First gear in a servo's train, fixed on the motor shaft. Heights are from the motor's mounting face.

The shaft is 1.5 mm h6 and ends at 4.8 mm; the motor's front boss ends at 1.2 mm. The driven wheel's axis is parallel, 8.25 mm away. It is acetal, with 45 teeth of module 0.3, 20° pressure angle, full depth and a profile shift of −0.35, and its teeth lie between 3.5 and 4.5 mm. The ratio is 4.5:1.

Motor and pinion go in together through a bore that narrows from 4.3 to 4.2 mm and is closed at 5.2 mm.

The motor stalls at 2.3 mN m, runs up to 18,000 rpm and reverses constantly. Grease is present, and the shaft gets warm. No screw or key fits on it. Yearly need: 200,000.

At 4.5:1 against 45 teeth this has 10 teeth, 3.81 mm over the tips, which passes the bore with about 0.2 mm a side. The +0.35 shift matches the wheel and reduces undercut.

Only 0.49 mm of wall is left between tooth root and bore. Plastic that thin would creep and lose its grip on a warm shaft, so it is brass C360: turned and drilled from bar, reamed and hobbed. The teeth run the full length, as a hob needs.

The bore is 1.48 mm H7, so the press fit is 0.004 to 0.020 mm tight over both tolerances. It needs no key.

The mesh uses 1 mm of face, but the pinion is 2.5 mm long to give the press fit length. It ends flush with the shaft. A 0.1 mm chamfer at the motor end starts it straight. The teeth carry only 2.3 / 1.5 = 1.5 N.

The model, in build123d:

```python
"""Motor pinion. Drawn upside down: z = 0 is its outer end, 4.8 mm above the motor's mounting face, and z runs toward the motor."""

from collections import namedtuple
from math import acos, cos, pi, radians, sin, tan
from build123d import *

LEAD_IN = 0.3
Mesh = namedtuple("Mesh", "module pinion wheel shift pressure addendum backlash pinion_clearance wheel_clearance")
MESH_1 = Mesh(0.3, 10, 45, 0.35, 20, 1, 0.06, 0.25, 0.25)
PINION_THINNING = 0.03  # each pinion's part of the backlash; the wheel, whose tips are broader, takes the rest
PINION_L = 2.5
PINION_BORE = 1.48
PINION_CHAMFER = 0.1


def level(z):
    return Plane.XY.offset(z)


def polar(r, angle):
    return r * cos(angle), r * sin(angle)


def gear_outline(z, mesh, teeth, shift, thinning, clearance, turn):
    """Involute teeth with round roots, thinned for backlash; `turn` is the first tooth's place, in pitches from +x."""
    module, pressure, pitch = mesh.module, radians(mesh.pressure), 2 * pi / teeth
    pitch_r = module * teeth / 2
    base_r, tip_r, root_r = pitch_r * cos(pressure), pitch_r + module * (mesh.addendum + shift), pitch_r - module * (mesh.addendum + clearance - shift)
    foot_r = max(base_r, root_r + module / 4)
    base_half = (pi / 2 + 2 * shift * tan(pressure) - thinning / module) / teeth + tan(pressure) - pressure
    radii = [foot_r + (tip_r - foot_r) * share for share in (0, 0.15, 0.4, 0.7, 1)]
    flank = [(r, base_half - tan(acos(base_r / r)) + acos(base_r / r)) for r in radii]
    with BuildSketch(level(z)) as outline:
        with BuildLine():
            for k in range(teeth):
                middle = (k + turn) * pitch
                rising = [polar(r, middle - half) for r, half in flank]
                falling = [polar(r, middle + half) for r, half in flank[::-1]]
                Spline(rising)
                ThreePointArc(rising[-1], polar(tip_r, middle), falling[0])
                Spline(falling)
                ThreePointArc(falling[-1], polar(root_r, middle + pitch / 2), polar(foot_r, middle + pitch - flank[0][1]))
        make_face()
    return outline.sketch


def pinion_outline(z, mesh, turn):
    return gear_outline(z, mesh, mesh.pinion, mesh.shift, PINION_THINNING, mesh.pinion_clearance, turn)


def discs(z, d, places=((0, 0),)):
    with BuildSketch(level(z)) as outline:
        with Locations(*places):
            Circle(d / 2)
    return outline.sketch


def lead_in(d, at, into, size=LEAD_IN):
    """The cone that chamfers the mouth of a bore, which runs up (1) or down (-1) from there."""
    return Solid.make_cone(d / 2 + size, d / 2 - size, 2 * size, Plane(origin=at, z_dir=(0, 0, into)))


with BuildPart() as pinion:
    extrude(pinion_outline(0, MESH_1, 0), PINION_L)
    extrude(discs(0, PINION_BORE), PINION_L, mode=Mode.SUBTRACT)
    add(lead_in(PINION_BORE, (0, 0, PINION_L), -1, PINION_CHAMFER), mode=Mode.SUBTRACT)

result = pinion.part
```
